Inside an X-ray detector's housing, one corner post must hold two thin formed covers, a lower tub and an upper hood, to a level mounting plate. Taking the M5 thread in the plate's top as zero: the tub's nearly upright inner face lies about 44 mm outboard, and its 4.2 mm tapping screw comes in level, 12 mm up; the covers meet 28 mm up; above that the hood curves inward, and its own screw of that size comes down square to the skin 18 mm outboard, where the hood is about 45 mm up. Four such posts hold the covers, in a front and a rear pair 330 mm apart. This one is of the front pair, and the housing's handle, which may be pulled any way with 200 N, stands 179 mm in front of it. The need is 150 a year.

Two curved skins and three screw directions meet in one small part. Printing in PA12 powder makes such a shape without a mould, and nobody sees it, so it stays unpainted.

The post is an L, 18 mm wide. Its foot, 14 mm thick, lies on the plate under the M5 screw. Its upright starts 9 mm outboard of that screw, which leaves room for the screw's head, and fills the space out to the covers.

There its faces copy both skins with a 0.1 mm gap. The covers are thus backed where their screws pull, and cannot dent. Each screw has a 3.3 mm pilot hole, 12 mm deep in the post and square to its own skin.

When the handle is pulled up, its overhang puts 200 × (330 + 179) / 330 = 308 N on the front pair, 154 N on this post. That acts at the tub's skin, 44 mm outboard of the M5 screw, and makes 6.8 N m. Beside the screw's hole the foot has 12.5 mm of width left. A foot 6 mm thick would see 90 MPa there, and PA12 breaks at about 48; at 14 mm it sees 17 MPa. The screw is an M5 × 20, which reaches 6 mm into the plate. The tub can come off while the post stays on the plate.

The part in FreeCAD (millimetres):

```python
"""Near front post.

The origin is the X-ray machine's centre of rotation, with z up. The M5 thread in the plate's top
lies at (-165, -148, 606), and outboard is -y.
"""

import math

import FreeCAD as App
import Part
from FreeCAD import Vector

DETECTOR_FACE = 520
TUB_FLOOR = DETECTOR_FACE + 4     # underside of the tub
WALL = 3                          # of all formed covers
GLUE = 0.1                        # gap between the post and the covers
DETECTOR_SPLIT = 634
TUB_ROWS = [(646, -336, 273, 197, 90, 46), (616, -332, 271, 195.5, 90, 46), (602, -316, 270.3, 195, 84, 46), (588, -258, 269.5, 194.2, 56, 46), (572, -238, 268.5, 193.2, 42, 46),
            (544, -232, 266, 191, 40, 46), (529, -226, 258, 184, 38, 44), (TUB_FLOOR, -212, 242, 170, 30, 36)]
HUMP_RISE = [(-350, -86), (-300, -63), (-200, -27), (-100, -7), (-60, -12), (0, -38), (110, -72), (200, -85), (290, -90)]
HUMP_ROWS = [(612, -338, 275, 199, 90, 46, 0), (634, -334, 271, 195, 88, 46, 0), (647, -327, 259, 181, 84, 46, 0.02), (672, -320, 236, 128, 76, 56, 0.29), (722, -312, 210, 82, 60, 56, 0.82),
             (738, -296, 170, 56, 46, 46, 1), (738, -140, -110, 12, 12, 12, 1)]


def running(steps):
    """Running totals, from 0."""
    totals = [0]
    for step in steps:
        totals.append(totals[-1] + step)
    return totals


def count_to(values, x):
    """How many of the rising values are not above x."""
    return sum(1 for v in values if v <= x)


def resampled(points, count, weight):
    """Points at even steps of length and turning along a fine line; weight is mm for each radian."""
    ways = [[b - a for a, b in zip(p, q)] for p, q in zip(points, points[1:])]
    sizes = [math.hypot(*w) for w in ways]
    units = [[v / s for v in w] for w, s in zip(ways, sizes)]
    turns = [math.dist(a, b) for a, b in zip(units[:1] + units, units)]
    for _ in range(len(turns) // 2 if weight else 0):
        turns = [(a + 2 * b + c) / 4 for a, b, c in zip(turns[:1] + turns, turns, turns[1:] + turns[-1:])]
    run = running(s + weight * t for s, t in zip(sizes, turns))
    out = []
    for k in range(count + 1):
        s = run[-1] * k / count
        i = min(count_to(run, s), len(run) - 1) - 1
        out.append([a + w * (s - run[i]) / (run[i + 1] - run[i]) for a, w in zip(points[i], ways[i])])
    return out


def faired(rows, count, weight=60):
    """Rows on curves that pass through the given ones and never overshoot them."""
    steps = [math.dist(a, b) for a, b in zip(rows, rows[1:])]
    rates = [[(v - u) / h for u, v in zip(a, b)] for a, b, h in zip(rows, rows[1:], steps)]
    slopes = [rates[0], *([2 * p * q / (p + q) if p * q > 0 else 0 for p, q in zip(a, b)] for a, b in zip(rates, rates[1:])), rates[-1]]
    run, fine = running(steps), []
    for i in range(201):
        k = min(count_to(run, run[-1] * i / 200), len(steps)) - 1
        h = steps[k]
        t = (run[-1] * i / 200 - run[k]) / h
        fine.append([(1 + 2 * t) * (1 - t) ** 2 * a + t * (1 - t) ** 2 * h * p + t * t * (3 - 2 * t) * b + t * t * (t - 1) * h * q
                     for a, b, p, q in zip(rows[k], rows[k + 1], slopes[k], slopes[k + 1])])
    return resampled(fine, count, weight)


def quarter(a, b, r):
    """A quarter of a full oval, a by b, whose corner is about r round."""
    p, q = max(2, 2.37 * a / r), max(2, 2.37 * b / r)
    fine = []
    for k in range(81):
        u, v, low, high = math.cos(k * math.pi / 160), math.sin(k * math.pi / 160), 0.9, 1.5
        for _ in range(22):
            size = (low + high) / 2
            low, high = (size, high) if abs(size * u) ** p + (size * v) ** q < 1 else (low, size)
        fine.append((a * size * u, b * size * v))
    return resampled(fine, 12, (a + b) / 3)


def oval(u0, u1, half, r0, r1):
    """A closed outline from u0 to u1."""
    a, mid = (u1 - u0) / 2, (u0 + u1) / 2
    side = quarter(a, half, r1)[:-1] + [(-u, v) for u, v in quarter(a, half, r0)[::-1]]
    ring = side + [(u, -v) for u, v in side[-2:0:-1]]
    return [(mid + u, v) for u, v in ring]


def along(table):
    """The smooth curve through a table of x and z, as a function of x."""
    fine = faired(table, 120)

    def height(x):
        i = min(max(count_to([p[0] for p in fine], x), 1), len(fine) - 1)
        (x0, z0), (x1, z1) = fine[i - 1], fine[i]
        return z0 + (z1 - z0) * (x - x0) / (x1 - x0)
    return height


def rings_of(rows, step, rise):
    """Outlines through the rows, at even steps over the skin: a loft through uneven sections bulges."""
    lift = along(rise) if rise else lambda x: 0
    given = [[c for u, v in oval(*row[1:6]) for c in (u, v, row[0] + sum(row[6:]) * lift(u))] for row in rows]
    length = sum(math.dist(a, b) for a, b in zip(given, given[1:])) / math.sqrt(len(given[0]) / 3)
    return [[Vector(*ring[k:k + 3]) for k in range(0, len(ring), 3)] for ring in faired(given, round(length / step), 0)]


def hull(rows, wall=0.0, step=12, rise=()):
    """The near half, at -y, of a smooth skin through rows along z. With wall: the skin of the room inside, which is shut at the last row."""
    rings, way = rings_of(rows, step, rise), math.copysign(1, rows[-1][0] - rows[0][0])
    last = len(rings) - 1
    ends = {0: rows[0][0], last: rings[-1][0].z - way * wall}
    rings = [[p - (ring[(i + 1) % len(ring)] - ring[i - 1]).cross(rings[min(k + 1, last)][i] - rings[max(k - 1, 0)][i]).normalize() * (wall * way)
              for i, p in enumerate(ring)] for k, ring in enumerate(rings)]
    wires = [Part.Wire([near_half([Vector(p.x, p.y, ends.get(k, p.z)) for p in ring])]) for k, ring in enumerate(rings)]
    return Part.makeLoft(wires, False, False, False, 8).Faces[0]


def near_half(p):
    """The half at -y of a smooth ring through points, as one edge."""
    n = len(p) // 2
    curve = Part.BSplineCurve()
    curve.interpolate(Points=p[n:] + p[:1], Parameters=[float(i) for i in range(n + 1)],
                      InitialTangent=(p[n + 1] - p[n - 1]) * 0.5, FinalTangent=(p[1] - p[-1]) * 0.5)
    return curve.toShape()


def tub_hull(wall=0):
    return hull(TUB_ROWS, wall, step=5)


def hump_hull(wall=0):
    return hull(HUMP_ROWS, wall, step=10, rise=HUMP_RISE)


def on_skin(skin, start, way):
    """The place where a line from inside meets a hull, and the way out of the skin there."""
    surface = skin.Surface
    hits = [Vector(p.X, p.Y, p.Z) for p in Part.Line(start, start + way).intersectCS(surface)[0]]
    point = max(hits, key=lambda hit: (hit - start).dot(way))
    normal = surface.normal(*surface.parameter(point))
    return point, normal if normal.dot(way) > 0 else normal * -1


DETECTOR_POSTS = (-165, 165)
CLEARANCE = {3: 3.4, 4: 4.5, 5: 5.5, 6: 6.6, 8: 9, 10: 11}
PILOT = 3.3                       # for the 4.2 tapping screw
LUG_FOOT = 14                     # thickness of the foot, which a pull on the handle bends; its screw is an M5 x 20


def pilot(place, depth=12):
    point, out = place
    return Part.makeCylinder(PILOT / 2, WALL + depth, point, out * -1)


PLATE_Z = (598, 606)


def room_beside(skin, x):
    """The room from the near skin inward, around x."""
    patch = skin.common(Part.makeBox(40, 170, 120, Vector(x - 20, -300, 595))).Faces[0]
    return patch.extrude(Vector(0, 80, 0))


def detector_post(k):
    """Holds the tub and the hump, which is the upper hood, at the near corner k: 0 is the front one."""
    x, z = DETECTOR_POSTS[k], PLATE_Z[1]
    outline = [(-139, z), (-200, z), (-200, 680), (-157, 680), (-157, z + LUG_FOOT), (-139, z + LUG_FOOT), (-139, z)]
    blank = Part.Face(Part.makePolygon([Vector(x - 9, y, h) for y, h in outline])).extrude(Vector(18, 0, 0))
    halves = []
    for shape, (z0, z1) in ((tub_hull, (600, DETECTOR_SPLIT)), (hump_hull, (DETECTOR_SPLIT, 700))):
        span = blank.common(Part.makeBox(600, 300, z1 - z0, Vector(-300, -300, z0)))
        halves.append(span.common(room_beside(shape(WALL + GLUE), x)))
    post = halves[0].fuse(halves[1]).removeSplitter()
    holes = [
        Part.makeCylinder(CLEARANCE[5] / 2, LUG_FOOT, Vector(x, -148, z)),
        pilot(on_skin(tub_hull(), Vector(x, 0, 618), Vector(0, -1, 0))),
        pilot(on_skin(hump_hull(), Vector(x, -166, 630), Vector(0, 0, 1))),
    ]
    for hole in holes:
        post = post.cut(hole)
    return post


result = detector_post(0)
Part.show(result)
```
